Lift towers of two kinds need one common upright that holds two rails and a ball screw parallel. From the foot's top and the screw's centre line, the 15 mm rails are 312 long, 84 apart and centred 360 up, with M4 buffers past their ends, though the boat's lift has its lower two beside the rails, 56 apart at 236; the screw runs 25 in front of their seat, in supports 60 wide with M6 screws 46 apart at 176, 189 and 529 up; its motor, 56.4 square, is screwed from above to a plate 115 to 125 up with M5 threads 84 apart; and cheeks hold the sides, 104 apart, with M5 screws at 30, 150, 305 and 485. A drip dish hangs in front on two M4 screws, 50 apart at 545, and three cable saddles sit on the back, each on an M4 screw in the middle, at 174, 300 and 420. 8 mm sensors look forward at 219 and 486 up, 19 right, or at 257 and 477, 19 left; a jam loads the lift with 64 N, 90 in front of the seat, the ceiling is 558 up, and 120 are made a year.

What counts here is that rails and screw agree, so their face, threads and pin holes are milled in one holding, on an aluminium plate of 104 x 550 x 12. The left rail lies against two pins and each screw support against one.

The motor reaches 28.2 behind its axis, but the face is only 25 away. A notch 66 wide therefore opens the lower end. It rises to 160, 35 above the motor's plate, so that a key gets at the rear screws.

The notch leaves two legs of 19. At the motor plate's 5.5 holes they keep 27 x 12 together, and a jam gives 64 x 96 / (27 x 12² / 6) = 9.5 MPa, which is little for this alloy. The 12 thickness serves the threads: an M6 screw holds over 10.

Four sensor holes of 8.5 and buffer threads for both kinds of lift are in every spine, so all 120 are alike.

The model, in CadQuery:

```python
"""Lift spine."""

import math
import cadquery as cq

SIDES = (-1, 1)


def row(count, pitch, middle=0):
    return [middle + (k - (count - 1) / 2) * pitch for k in range(count)]


THREAD_PITCH = {3: 0.5, 4: 0.7, 5: 0.8, 6: 1, 8: 1.25, 10: 1.5}
CLEARANCE = {3: 3.4, 4: 4.5, 5: 5.5, 6: 6.6, 8: 9}
PIN_D = 4
PIN_SEAT = 3.98

HELD_H, COMB_SEAT_H, BOAT_SEAT_H = 278, 78, 100  # a wafer's centre above the deck: in the bars, on a comb, in the boat
COMB_RISE, BOAT_RISE = HELD_H - COMB_SEAT_H, HELD_H - BOAT_SEAT_H
PLATE = 12  # structural aluminium plate


class Guide:
    """A profile rail and its ball block."""

    def __init__(self, rail_w, pitch, height, block_l):
        self.rail_w = rail_w
        self.pitch = pitch
        self.height = height
        self.block_l = block_l

    def holes(self, length, middle=0):
        return row(int((length - 10) // self.pitch) + 1, self.pitch, middle)


G15 = Guide(15, 60, 28, 61.4)
JOURNAL_L = 36
DRIVE_L = 15
SUPPORT_W = 60
SUPPORT_HOLES = row(2, 46)
BK_ROWS = (8, 21)
BF_L = 20
BF_BEARING_W = 8
N23_SHAFT_L = 21
COUPLING_L = 34
SCREW_HUB = 14
MOTOR_HUB = 10
BUFFER_D = 12
SENSOR_D = 8
BASE_Z = 40  # its top face
COMB_FLOOR = 12
BLADE_TOP = -COMB_FLOOR
TABLE_GAP = 1
SENSOR_HOLE = SENSOR_D + 0.5
LIFT_DOWN, LIFT_UP = 25, 225
BOAT_LIFT_REST = TABLE_GAP - BLADE_TOP  # the boat's lift parks this much higher than a comb's stands with the comb's floor flush with the deck
TOWER_W, CHEEK_T = 104, 8
LIFT_FOOT_Z = BASE_Z + G15.height
SPINE_H, SPINE_Z, SPINE_NOTCH = 550, LIFT_FOOT_Z + PLATE, (66, 160)
LIFT_RAIL_XS, LIFT_RAIL_L, LIFT_RAIL_Z = row(2, 84), 312, 440
LIFT_SCREW_Z = 277
LIFT_THREAD_L = 328
LIFT_TAIL_Z = LIFT_SCREW_Z + LIFT_THREAD_L + BF_BEARING_W / 2
COUPLING_Z = LIFT_SCREW_Z - (JOURNAL_L + DRIVE_L + COUPLING_L - SCREW_HUB)
LIFT_MOTOR_Z = COUPLING_Z + MOTOR_HUB - N23_SHAFT_L
MOTOR_PLATE_T = 10
SLIDER_H = 50
SLIDER_Z = 345
LIFT_BLOCK_Z = LIFT_RAIL_Z - (LIFT_UP - LIFT_DOWN) / 2  # low on the slider, so that the blocks meet their buffers before a support
BLADE_Z = SLIDER_Z - SLIDER_H / 2

# Places of the holes through the plate: x, and the height in the machine
LIFT_RAIL_BOLTS = [(x, z) for x in LIFT_RAIL_XS for z in G15.holes(LIFT_RAIL_L, LIFT_RAIL_Z)]
COMB_BUFFER_BOLTS = [(x, z) for z in row(2, LIFT_RAIL_L + BUFFER_D + 1, LIFT_RAIL_Z) for x in LIFT_RAIL_XS]
BOAT_OVERRUN = 0.3  # the boat lift's lower buffers stand beside its rails, and stop it before the table meets the deck
BOAT_BUFFERS = [(x, LIFT_BLOCK_Z + BOAT_LIFT_REST - BOAT_OVERRUN - (G15.block_l + BUFFER_D) / 2) for x in row(2, 56)]
LIFT_SUPPORT_BOLTS = [(x, z) for x in SUPPORT_HOLES for z in (*(LIFT_SCREW_Z - r for r in BK_ROWS), LIFT_TAIL_Z)]
LIFT_PLATE_BOLTS = [(x, LIFT_MOTOR_Z + MOTOR_PLATE_T / 2) for x in LIFT_RAIL_XS]
COMB_SENSORS, BOAT_SENSORS = ([(x, BLADE_Z + z) for z in (down + SENSOR_D / 2, up + SLIDER_H - SENSOR_D / 2)]
                              for x, down, up in zip(row(2, -38), (-LIFT_DOWN, BOAT_LIFT_REST), (COMB_RISE, BOAT_LIFT_REST + BOAT_RISE)))
SPINE_PINS = [*((LIFT_RAIL_XS[0] + (G15.rail_w + PIN_D) / 2, z) for z in row(2, 170, LIFT_RAIL_Z)),  # the left rail and both supports lie against these
              *((-(SUPPORT_W + PIN_D) / 2, z) for z in (LIFT_SCREW_Z - sum(BK_ROWS) / 2, LIFT_TAIL_Z))]
DISH_Z = LIFT_TAIL_Z + BF_L / 2
DISH_BOLTS = [(x, DISH_Z + 6) for x in row(2, 50)]
SPINE_TIES = [(0, SPINE_Z + z) for z in (420, 300, 174)]

# Blind M5 threads in the plate's edges, for the cheeks
CHEEK_D, CHEEK_SCREW_L = 5, 16
CHEEK_BOLTS = [(PLATE / 2, z) for z in (110, 230, 385, 565)]
CHEEK_THREAD_L = math.ceil(CHEEK_SCREW_L - CHEEK_T + 1.5 * THREAD_PITCH[CHEEK_D])
CHEEK_DRILL_D = round(CHEEK_D - THREAD_PITCH[CHEEK_D], 1)
CHEEK_DRILL_L = CHEEK_THREAD_L + 3 * THREAD_PITCH[CHEEK_D]


# room for the motor, and for the key at its screws
notch = (
    cq.Workplane("XZ")
    .rect(SPINE_NOTCH[0], 2 * SPINE_NOTCH[1])
    .extrude(-PLATE)
    .edges("|Y")
    .fillet(5)
)

through_holes = (
    cq.Workplane("XZ", origin=(0, 0, -SPINE_Z))
    .pushPoints(COMB_SENSORS + BOAT_SENSORS).circle(SENSOR_HOLE / 2)
    .pushPoints(SPINE_PINS).circle(PIN_SEAT / 2)
    .pushPoints(LIFT_PLATE_BOLTS).circle(CLEARANCE[5] / 2)
    .pushPoints(SPINE_TIES + LIFT_RAIL_BOLTS + COMB_BUFFER_BOLTS + BOAT_BUFFERS + DISH_BOLTS).circle(4 / 2)
    .pushPoints(LIFT_SUPPORT_BOLTS).circle(6 / 2)
    .extrude(-PLATE)
)

spine = (
    cq.Workplane("XZ")
    .center(0, SPINE_H / 2)
    .rect(TOWER_W, SPINE_H)
    .extrude(-PLATE)
    .cut(notch)
    .cut(through_holes)
)

for s in SIDES:
    for d, depth in ((CHEEK_D, CHEEK_THREAD_L), (CHEEK_DRILL_D, CHEEK_DRILL_L)):
        spine = spine.cut(
            cq.Workplane("YZ", origin=(s * TOWER_W / 2, 0, -SPINE_Z))
            .pushPoints(CHEEK_BOLTS)
            .circle(d / 2)
            .extrude(-s * depth)
        )

result = spine
```
